This part holds a hub motor's fixed axle on a tilting rocker under a delivery robot. Datum: the wheel's axis, y ahead, z up.

- Axle: 16 mm, with a flat 7 mm above centre. The motor is lowered in from above. A steel cap, 30 x 54 mm, presses on the flat with M6 screws at y = ±16.
- Pivot at y = 42, z = 0: two flanged bushes with 20 mm seats, 10 mm long. The shaft leaves 34.2 mm between stops, two 2 mm flanges and 0.2 mm of end float included.
- A caster arm lies on a level face at z = 17.5, with M6 screws at y = 58 and 82 and 5 mm pins at x = ±8, y = 70.
- Damper: M6 shoulder screw at y = -36, z = -11, on the robot's inner side; up to 400 N.
- Rubber stop above the tail at y = -48, its face at z = 9.5, met after 8 degrees of tilt.
- The same piece serves left and right; 4,000 a year.

Everything lines up along one bar, so I start from 30 x 35 mm flat stock, 150 mm long, and mill only where a neighbour needs room. 6061-T6 cuts fast and is strong enough.

The axle lies in a U-shaped seat open to the top. The bar around it is cut down to z = 6.5, half a millimetre under the axle's flat, so the cap clamps the axle and not the bar. Below the seat 9.5 mm remain. That is the weakest section: 400 N from the damper x 36 mm / 451 mm³ = 32 MPa. The cap's screws bend it far more, because they pull the bar up on both sides of the axle. At the usual 10 N m each pulls with about 8,300 N, and 8,300 N x 16 mm / 451 mm³ = 294 MPa, over the 240 MPa at which 6061-T6 yields. So they are tightened to 5 N m only: 4,200 N each gives 149 MPa, or 181 MPa with the damper. The cap then still holds the axle's flat against 32 N m, and the motor peaks at 13 N m.

The tail is only 13 mm thick, which leaves the 14 mm under the rubber stop that the tilt uses up. The nose keeps its full height and carries the caster arm on four holes.

Axle seat and bush bore are cut in one set-up, because the wheel runs true only if they are parallel. The damper's thread enters from both sides, so one piece fits left and right. It is anodised with the fits masked.

The part in OpenSCAD (millimetres):

```openscad
// Wheel carrier. The rocker's rear half. Its origin lies on the wheel's axis.

$fn = 96;
eps = 0.01;

WHEEL_D = 165;
AXLE_D = 16;
AXLE_FLAT = 7;
AXLE_Z = WHEEL_D / 2;
ROCKER_Y = 42;
CARRIER = [30, 35];  // flat bar
CARRIER_ENDS = [-60, 90];
CARRIER_STEP = 28;
CARRIER_TAIL_Z = 78;
CARRIER_TOP = 100;
CARRIER_Z = CARRIER_TOP - CARRIER[1];
CLAMP_Y = 16;
CLAMP_GAP = 0.5;
CARRIER_TAP = 15;
CLAMP_Z = AXLE_Z + AXLE_FLAT;
ARM_SCREW_Y = [58, 82];
ARM_PIN_AT = [8, 70];  // two pins fix the caster arm's place on the bar
ARM_PIN_DEPTH = 12;
ARM_PIN_D = 5;
BUSH_D = 20;
DAMPER_Y = -36;
DAMPER_FOOT_Z = 71.5;
DAMPER_TAP = 13;
EDGE = 0.5;  // lead-in chamfer
SIDES = [1, -1];

THREAD = 6;
CORE = 5;  // tap drill
RUN_OUT = 3;

width = CARRIER[0];
height = CARRIER[1];
tail = CARRIER_ENDS[0];
nose = CARRIER_ENDS[1];
step = CARRIER_STEP;
foot = CARRIER_Z - AXLE_Z;
low = CARRIER_TAIL_Z - AXLE_Z;
seat = CLAMP_Z - CLAMP_GAP - AXLE_Z;
top = CARRIER_TOP - AXLE_Z;

// A blind thread, with the drilled hole below it.
module tapped(depth) {
    core = CORE / 2;
    rotate_extrude()
        polygon([
            [0, eps], [THREAD / 2, eps], [THREAD / 2, -depth], [core, -depth],
            [core, -depth - RUN_OUT], [0, -depth - RUN_OUT - 0.6 * core]
        ]);
}

// The bar's side view, with the axle's slot open to the top.
module profile() {
    difference() {
        polygon([
            [tail, foot], [nose, foot], [nose, top], [step, top],
            [step, seat], [-step, seat], [-step, low], [tail, low]
        ]);
        hull()
            for (y = [0, height])
                translate([0, y]) circle(d = AXLE_D);
    }
}

// The rocker's bush, with a lead-in on both sides.
module bush_bore() {
    rotate([0, 90, 0])
        cylinder(h = width + 2 * eps, d = BUSH_D, center = true);
    for (side = SIDES)
        rotate([0, side * 90, 0])
            translate([0, 0, width / 2 - EDGE - eps])
                cylinder(h = EDGE + 2 * eps, r1 = BUSH_D / 2 - eps, r2 = BUSH_D / 2 + EDGE + eps);
}

// The damper's threads, one from each side, on a common drilled hole.
module damper_bore() {
    rotate([0, 90, 0])
        cylinder(h = width + 2 * eps, d = CORE, center = true);
    for (side = SIDES)
        rotate([0, side * 90, 0])
            translate([0, 0, width / 2 - DAMPER_TAP])
                cylinder(h = DAMPER_TAP + eps, d = THREAD);
}

module carrier() {
    difference() {
        rotate([90, 0, 90])
            linear_extrude(height = width, center = true)
                profile();

        translate([0, ROCKER_Y, 0]) bush_bore();

        for (y = [CLAMP_Y, -CLAMP_Y])
            translate([0, y, seat]) tapped(CARRIER_TAP);
        for (y = ARM_SCREW_Y)
            translate([0, y, top]) tapped(CARRIER_TAP);

        for (side = SIDES)
            translate([side * ARM_PIN_AT[0], ARM_PIN_AT[1], top - ARM_PIN_DEPTH])
                cylinder(h = ARM_PIN_DEPTH + eps, d = ARM_PIN_D);

        translate([0, DAMPER_Y, DAMPER_FOOT_Z - AXLE_Z]) damper_bore();
    }
}

carrier();
```
